The owner of a robotic mower sets its cutting height with a knob on top, often with wet hands or gloves.

Heights are from the floor of the round well that it sits in:
- Well: 74 mm across, open in front and up to 8 mm deep toward the tail; a raised collar round the shaft, 25 mm across, is 4 mm high.
- Shaft: an 18 mm spigot with two flats 11 mm apart, from a shoulder at 5.7 mm up to 16 mm high, drafted 1°. Its end has a 0.5 mm chamfer, the vestige of its moulding gate, and a 3 mm pilot hole for a 3.9 x 13 mm thread-forming screw.
- Soft cap over the fastening: a disc 52 x 1.2 mm with a plug 7 mm long, 19 mm across and 12 mm over its flats at the disc, and 1 mm less at its tip.
- Scale round the well: nine marks, 36° apart. At the middle mark the flats lie along the mower, and the pointer must stand 36° from the tail, anticlockwise from above.
- Torque by hand: up to 0.5 N m.
- Full sun, rain and frost for years; easy to see.
- 30,000 a year.

The well leaves room for a knob 72 mm across, with 1 mm all round. At that size 0.5 N m needs only 0.5 / 0.036 = 14 N at the rim. It stands 30 mm tall, from 2 to 32 mm above the well's floor, so gloved fingers reach down its side, and 44 shallow grooves give grip when wet.

ASA keeps its colour and toughness in the sun. The dial is an injection-moulded shell, 3.4 mm thick on top, 2.2 mm under the cap and 2.9 mm at the rim, open below so that it draws straight.

A hub inside takes the flatted spigot, drafted to match, and sits down on its end. A screw through the hub pulls it home, out of sight under the cap, whose disc lies flush in a 1.2 mm recess. The hub ends 2 mm above the shaft's collar.

A groove 0.5 mm deep in the top is the pointer. Two flats also let the dial go on half a turn out, so the fitter has to check it against the scale.

The part in build123d (millimetres):

```python
"""Dial. The well's floor lies at z = 200, and the mower's tail toward +x."""

from math import atan2, cos, hypot, radians, tan
from build123d import *

WALL, DRAFT = 3, 1
CORNER_R = 1.5
ROOT_R = 0.8
GATE_POCKET = 0.9  # room for the vestige of a gate that lies next to another piece
CLEAR = 4.3
CUT_LOW = 20
CUT_HEIGHT = 40


def outline(corners, grow=0.0, z=0.0):
    """A closed outline through corners (x, y, radius) that run anticlockwise, grown outward by grow."""
    points, arcs = [Vector(x, y, z) for x, y, _ in corners], []
    for i, (point, (_, _, radius)) in enumerate(zip(points, corners)):
        a, b = (point - points[i - 1]).normalized(), (points[(i + 1) % len(points)] - point).normalized()
        turn = atan2(a.cross(b).Z, a.dot(b))
        corner = point + Vector(a.Y + b.Y, -a.X - b.X) * (grow / (1 + a.dot(b)))
        r = max(radius + (grow if turn > 0 else -grow), 0.4)
        leg = r * tan(abs(turn) / 2)
        arcs.append((corner - a * leg, corner + (b - a).normalized() * (r / cos(turn / 2) - r), corner + b * leg))
    return Wire([edge for before, arc in zip(arcs[-1:] + arcs, arcs) for edge in (Edge.make_line(before[2], arc[0]), Edge.make_three_point_arc(*arc))])


def oblong(x0, x1, half, radius, y=0.0):
    return [(x0, y - half, radius), (x1, y - half, radius), (x1, y + half, radius), (x0, y + half, radius)]


def tapered(corners, *levels, on=Plane.XY):
    """A drafted block: the outline at each level (z, grow)."""
    return Solid.make_loft([on.from_local_coords(outline(corners, grow, z)) for z, grow in levels], ruled=True)


def turned(profile, at=(0, 0, 0), axis=(0, 0, 1)):
    """A body of revolution from points (r, z)."""
    solid = Solid.revolve(Face(Wire.make_polygon([(r, 0, z) for r, z in profile])), 360, Axis.Z)
    return Plane(at, z_dir=axis).from_local_coords(solid)


def post(x, y, root, tip, d, draft=DRAFT):
    """A drafted boss or core along z that is d across at its tip."""
    return turned([(0, root), (d / 2 + abs(tip - root) * tan(radians(draft)), root), (d / 2, tip), (0, tip)], (x, y, 0))


def pin(x, y, z0, z1, d):
    return post(x, y, z0, z1, d, 0)


def rib(a, b, root, tip, width=1.6):
    """A drafted rib along z between two points (x, y)."""
    on = Plane((*a, 0), x_dir=(b[0] - a[0], b[1] - a[1], 0))
    return tapered(oblong(0, hypot(b[0] - a[0], b[1] - a[1]), width / 2, 0.5), (root, abs(tip - root) * tan(radians(0.6))), (tip, 0), on=on)


def crested(solid, radius=0.4, end=-1):
    """A rib or core with its top edges rounded, or with end = 0 its lowest."""
    return solid.fillet(radius, solid.faces().sort_by(Axis.Z)[end].edges())


def sharp_edges(part, inside=True):
    """The sharp inside edges of a part, or its sharp outside ones."""
    sides = {}
    for face in part.faces():
        for edge in face.edges():
            sides.setdefault(edge, []).append(face.normal_at(edge @ 0.5))
    return ShapeList(edge for edge, normals in sides.items() if normals[0].get_angle(normals[-1]) > 50 and (normals[0].cross(normals[-1]).dot(edge % 0.5) < 0) == inside)


def level(edges, *heights):
    """Those of the edges that lie flat at one of the heights."""
    return ShapeList(edge for edge in edges if any(all(abs((edge @ t).Z - z) < 0.01 for t in (0, 0.4, 1)) for z in heights))


DIAL_D = 72
DIAL_Z = (202, 232)
SCALE_START = -108
SCALE_STEP = 36
DIAL_RIBS, DIAL_CAP, DIAL_SPIGOT, DIAL_FLATS, DIAL_SEAT_Z = 44, (52, 1.2), 18, 11, (206, 216)


def flatted(d, across, z0, z1, grow=0.0, draft=0.0):
    """A round spigot with two flats; its sizes hold at z1."""
    flats = tapered(oblong(-d, d, across / 2 + grow, 1), (z0 - 1, (z1 - z0 + 1) * tan(radians(draft))), (z1 + 1, -tan(radians(draft))))
    return post(0, 0, z0, z1, d + 2 * grow, draft).intersect(flats).solid()


low, high = DIAL_Z
r = DIAL_D / 2
with BuildPart() as dial:
    add(turned([(0, high), (r - 6, high), (r - 1.2, high - 3), (r, low), (r - 2.9, low), (r - 4, high - 4.8), (r - 7, high - 3.4), (0, high - 3.4)]))
    add(flatted(DIAL_SPIGOT, DIAL_FLATS, DIAL_SEAT_Z[0], high - 2, 3, -0.6))
    fillet(level(sharp_edges(dial.part), high - 4.8, high - 3.4), CORNER_R)
    with PolarLocations(0, DIAL_RIBS):
        add(Solid.make_cone(1.5, 1.8, high - low - 2, Plane((r + 0.65, 0, low + 2), z_dir=(-0.045, 0, 1))), mode=Mode.SUBTRACT)
    add([flatted(DIAL_SPIGOT, DIAL_FLATS, DIAL_SEAT_Z[0] - 1, DIAL_SEAT_Z[1], 0.1, DRAFT), pin(0, 0, low, high, CLEAR), flatted(DIAL_SPIGOT, DIAL_FLATS, DIAL_SEAT_Z[1] + WALL, high, 0, -0.6),
         pin(0, 0, high - DIAL_CAP[1], high + 1, DIAL_CAP[0] + 0.4)], mode=Mode.SUBTRACT)
    fillet(level(sharp_edges(dial.part), DIAL_SEAT_Z[1], DIAL_SEAT_Z[1] + WALL), ROOT_R)
    add(crested(rib((0, -DIAL_FLATS / 2 + 0.3), (0, DIAL_FLATS / 2 - 0.3), DIAL_SEAT_Z[1] - 1, DIAL_SEAT_Z[1] + GATE_POCKET, 3.2)), mode=Mode.SUBTRACT)  # clears the gate's vestige on the shaft's end
    chamfer(dial.faces().filter_by(Axis.Z).filter_by_position(Axis.Z, DIAL_SEAT_Z[0] - 0.1, DIAL_SEAT_Z[0] + 0.1)[0].inner_wires()[0].edges(), 0.5)
    with BuildSketch(Plane.XY.offset(high)):  # the pointer
        with PolarLocations(r - 8, 1, SCALE_START + SCALE_STEP * (CUT_HEIGHT - CUT_LOW) / 5):
            Rectangle(3, 1.4)
    extrude(amount=-0.5, mode=Mode.SUBTRACT)

result = dial.part
```
